The outer section of a prosthetic index finger, 500 a year. It carries a bonded silicone pad on its palm side, and the thumb also presses on its flank.

Datum: middle joint axis; x to the back, z to the tip, mm.
- The joint turns in a bronze sleeve, 3.95 outside, bonded into this piece. It sits between two ears 8.6 apart.
- A link 2 thick pulls on a 2 × 8 pin at x −4.2, z 3.1.
- A torsion spring, 5.9 outside and about 5.1 wide, surrounds the sleeve. Its leg, 7.5 long, presses on this piece's back wall.
- The pad's cuff rings the root. It is 2.4 high and starts at z 4.6 − 0.5x.
- The fingertip should lie 42 to 43 from the joint and lean toward the palm. The next finger's centre line is 17 away.

It bends 102° toward the palm. Loads: 32 N toward the back at z 30, and 44 N sideways at z 12. Keep it light; the spring must lift it.

A light, curved shell with a precise joint suits investment casting in A356. The two bores are reamed afterwards.

The root is a tongue 8.2 mm wide, which leaves 0.2 mm to each ear. Its 4 mm bore takes the sleeve with room for adhesive, and a 1.98 mm hole takes the link's pin as a press fit. A slot of 2.3 mm passes the link. A room 5.4 mm wide holds the spring and leaves a cheek of 1.4 mm on each side. The sideways load, 44 × 12 = 528 N mm, puts about 78 N on each cheek.

Above the joint the body is up to 11.4 mm wide and reaches 42.5 mm. The palm side is cut away for the pad. Behind the pad a hollow 5 mm wide saves weight and leaves 1.8 mm of metal at the back. The pad's seat also rises along both flanks to z 18, so the thumb presses on silicone there.

The model, in FreeCAD:

```python
"""Index distal."""

import math
import FreeCAD as App
import Part
from FreeCAD import Vector

FINGER_W = 12
TONGUE_W = 8.2
LINK_SLOT = 2.3
PIN_D = 2
PRESS = 0.02
LINK_TOP = (-4.2, 3.1)
LINK_EYE = 2
TONGUE_R = 3.2
SLEEVE_D = 4  # bore for the middle joint's bronze sleeve, which is also the spring's arbor
SPRING_DEEP = 0.7
SPRING_R = 2.6
SPRING_LEG = 7.5
SPRING_ROOM = 5.4
SPRING_OUT = SPRING_R + SPRING_DEEP / 2
DISTAL = {"Long": [(1, -5.3, 4.3, 6), (12, -5.1, 4.4, 5.8), (21, -4.7, 4.7, 5.5), (25, -4.9, 4.3, 5.3), (31, -6.1, 2.3, 4.8), (38.3, -7.5, -0.6, 4.1)],
          "Short": [(1, -5.3, 4.3, 6), (10, -5.4, 4.2, 5.7), (15, -5.7, 3.2, 5.3), (18, -6, 2.3, 5.1), (21, -6.4, 1, 4.7), (24.5, -6.9, -0.4, 4.1)]}
PAD_LINE = {"Long": [(-2.2, 0), (-2.2, 25, 12), (-7.4, 45)], "Short": [(-2.2, 0), (-3.2, 17, 12), (-7, 31)]}
DISTAL["Index"], PAD_LINE["Index"] = DISTAL["Long"], PAD_LINE["Long"]
FINGER_N, TIP_DOME, HOLLOW_W, DISTAL_WALL = 2.6, 4.2, 5, 1.8
CUFF_Z = 4.6
CUFF_SLOPE = 0.5
CUFF_H = 2.4
LOBES = {"Index": [(1.5, 0), (1.5, 18, 6), (-3, 26)], "Long": [(1, 0), (1, 7.5, 2), (-3, 14)], "Short": [(1, 0), (1, 7.2, 2), (-3.5, 12.5)]}  # the pads rise at their sides


def polar(r, angle):
    return r * math.cos(math.radians(angle)), r * math.sin(math.radians(angle))


def chain(bends):
    """A face bounded by arcs (start, middle, end) and the straight lines between them."""
    edges = []
    for (a, m, b), following in zip(bends, bends[1:] + bends[:1]):
        if (a - b).Length > 1e-5:
            edges.append(Part.Arc(a, m, b).toShape())
        if (b - following[0]).Length > 1e-5:
            edges.append(Part.LineSegment(b, following[0]).toShape())
    return Part.Face(Part.Wire(edges))


def outline(*corners):
    """A face in the XZ plane through corners (x, z) or (x, z, radius)."""
    points, bends = [Vector(c[0], 0, c[1]) for c in corners], []
    for k, (corner, p) in enumerate(zip(corners, points)):
        back, on = (points[k - 1] - p).normalize(), (points[(k + 1) % len(points)] - p).normalize()
        r, half = corner[2] if len(corner) > 2 else 0, back.getAngle(on) / 2
        if r and half < 1.57:
            bends.append((p + back * (r / math.tan(half)), p + (back + on).normalize() * (r / math.sin(half) - r), p + on * (r / math.tan(half))))
        else:
            bends.append((p, p, p))
    return chain(bends)


def belt(*circles):
    """The face inside a belt that runs anticlockwise round circles (x, z, r)."""
    ways = [math.atan2(b[1] - a[1], b[0] - a[0]) - math.asin((b[2] - a[2]) / math.dist(a[:2], b[:2])) for a, b in zip(circles, circles[1:] + circles[:1])]
    bends = []
    for k, (u, v, r) in enumerate(circles):
        wrap = (ways[k] - ways[k - 1]) % math.tau
        bends.append(tuple(Vector(u + r * math.sin(ways[k - 1] + f * wrap), 0, v - r * math.cos(ways[k - 1] + f * wrap)) for f in (0, 0.5, 1)))
    return chain(bends)


def slab(face, y, width):
    """A face of the XZ plane, extruded from y to y + width."""
    return face.translated(Vector(0, y, 0)).extrude(Vector(0, width, 0))


def round_point(row, angle):
    """A point on the full, rounded section (z, x0, x1, half width, fullness)."""
    z, x0, x1, half, n = row
    c, s = polar(1, angle)
    k = (abs(c) ** n + abs(s) ** n) ** (-1 / n)
    return Vector((x0 + x1) / 2 + (x1 - x0) / 2 * c * k, half * s * k, z)


def section(row, seam=191.25, count=32):
    curve = Part.BSplineCurve()
    curve.interpolate(Points=[round_point(row, seam + 360 * k / count) for k in range(count)],
                      PeriodicFlag=True, Parameters=[float(k) for k in range(count + 1)])
    return Part.Wire([curve.toShape()])


def row_at(rows, place, places=None):
    """The row at a place between the given ones, on curves that never overshoot them."""
    places = places or [r[0] for r in rows]
    rates = [[(v - u) / (q - p) for u, v in zip(a, b)] for a, b, p, q in zip(rows, rows[1:], places, places[1:])]
    slopes = [rates[0], *([2 * p * q / (p + q) if p * q > 0 else 0 for p, q in zip(a, b)] for a, b in zip(rates, rates[1:])), rates[-1]]
    k = min(max(sum(p <= place for p in places) - 1, 0), len(rows) - 2)
    h = places[k + 1] - places[k]
    t = (place - places[k]) / h
    return [(1 + 2 * t) * (1 - t) ** 2 * a + t * (1 - t) ** 2 * h * p + t * t * (3 - 2 * t) * b + t * t * (t - 1) * h * q
            for a, b, p, q in zip(rows[k], rows[k + 1], slopes[k], slopes[k + 1])]


def dome(row, depth, lean=0):
    """Rows that close a body beyond its last row."""
    z, x0, x1, half, n = row
    rows = []
    for angle in (20, 40, 58, 72, 83):
        f, rise = polar(1, angle)
        x = (x0 + x1) / 2 + lean * abs(depth) * rise
        rows.append((z + depth * rise, x - (x1 - x0) / 2 * f, x + (x1 - x0) / 2 * f, half * f, 2 + (n - 2) * f))
    return rows


def lofted(rows, count=22):
    """A smooth solid along z through rows."""
    places = [0]
    for a, b in zip(rows, rows[1:]):
        places.append(places[-1] + math.hypot(b[0] - a[0], max(abs(v - u) for u, v in zip(a[1:4], b[1:4]))))
    sections = [section(row_at(rows, places[-1] * k / (count - 1), places)) for k in range(count)]
    return Part.makeLoft(sections, True, False, False, 8)


def pin_hole(point, size, width):
    """A reamed hole along y through the point (x, z) of a side view, with a countersunk mouth."""
    r, sink = size / 2, 0.15
    along = Vector(0, 1, 0)
    mouth = Part.makeCone(r + sink, r, sink, Vector(point[0], -width / 2, point[1]), along)
    bore = Part.makeCylinder(r, width + 0.5 - sink, Vector(point[0], -width / 2 + sink, point[1]), along)
    return mouth.fuse(bore)


def above_cuff(rise, edge):
    """The side view above a line parallel to the cuff and on the palm side of an edge."""
    line = lambda x: CUFF_Z + rise - CUFF_SLOPE * x
    return outline((-20, line(-20)), (edge[0][0], line(edge[0][0])), *edge[1:], (-20, edge[-1][1]))


def distal_skin(kind):
    rows = [(*row, FINGER_N) for row in DISTAL[kind]]
    lean = (sum(rows[-1][1:3]) - sum(rows[-2][1:3])) / 2 / (rows[-1][0] - rows[-2][0])
    return lofted(rows + dome(rows[-1], TIP_DOME, lean), 26)


def tongue():
    face = belt((0, 0, TONGUE_R), (TONGUE_R, 6, 0), (-2, 12, 0), (*LINK_TOP, LINK_EYE + 0.1))
    return slab(face, -TONGUE_W / 2, TONGUE_W)


def pad_room(kind):
    """Where the pad lies on the distal piece."""
    room = slab(above_cuff(1, PAD_LINE[kind]), -FINGER_W, 2 * FINGER_W)
    lobes = [slab(above_cuff(1, LOBES[kind]), y, FINGER_W - TONGUE_W / 2) for y in (-FINGER_W, TONGUE_W / 2)]
    return room.multiFuse(lobes).removeSplitter().cut(tongue())


def distal_rooms(kind):
    """The hollow behind the pad; the slot for the link with the room for the spring."""
    rows = DISTAL[kind]
    end = rows[-1][0] - 1.5
    roof = [(row_at(rows, z)[2] - DISTAL_WALL, z, 1) for z in (13, rows[3][0], end)]
    hollow = slab(outline((-30, 13), *roof, (-30, end)), -HOLLOW_W / 2, HOLLOW_W)
    hollow = hollow.makeFillet(0.6, [e for e in hollow.Edges if abs(e.CenterOfMass.y) > 1 and e.CenterOfMass.x > -29])
    under = SPRING_OUT
    lip = CUFF_Z + CUFF_H - CUFF_SLOPE * under + 0.1  # the spring's leg bears on the full wall, above the cuff
    link_slot = slab(outline((-7, -30), (0, -30), (0, 6.4), (-7, 6.4)), -LINK_SLOT / 2, LINK_SLOT)
    spring_room = slab(outline((-under - 0.15, -30), (3.5, -30), (3.5, lip), (under, lip), (under, SPRING_LEG + 0.7), (0.6, SPRING_LEG + 0.7), (-under - 0.15, 1.2, 2.5)),
                       -SPRING_ROOM / 2, SPRING_ROOM)
    return hollow, link_slot.fuse(spring_room).removeSplitter()


def distal_holes():
    return [pin_hole((0, 0), SLEEVE_D, TONGUE_W), pin_hole(LINK_TOP, PIN_D - PRESS, TONGUE_W)]


kind = "Index"

piece = distal_skin(kind)
piece = piece.common(slab(above_cuff(CUFF_H, [(10, 0), (10, 60)]), -FINGER_W, 2 * FINGER_W))
piece = piece.fuse(tongue()).removeSplitter()
for room in (pad_room(kind), *distal_rooms(kind), *distal_holes()):
    piece = piece.cut(room)

result = piece.removeSplitter()
Part.show(result)
```
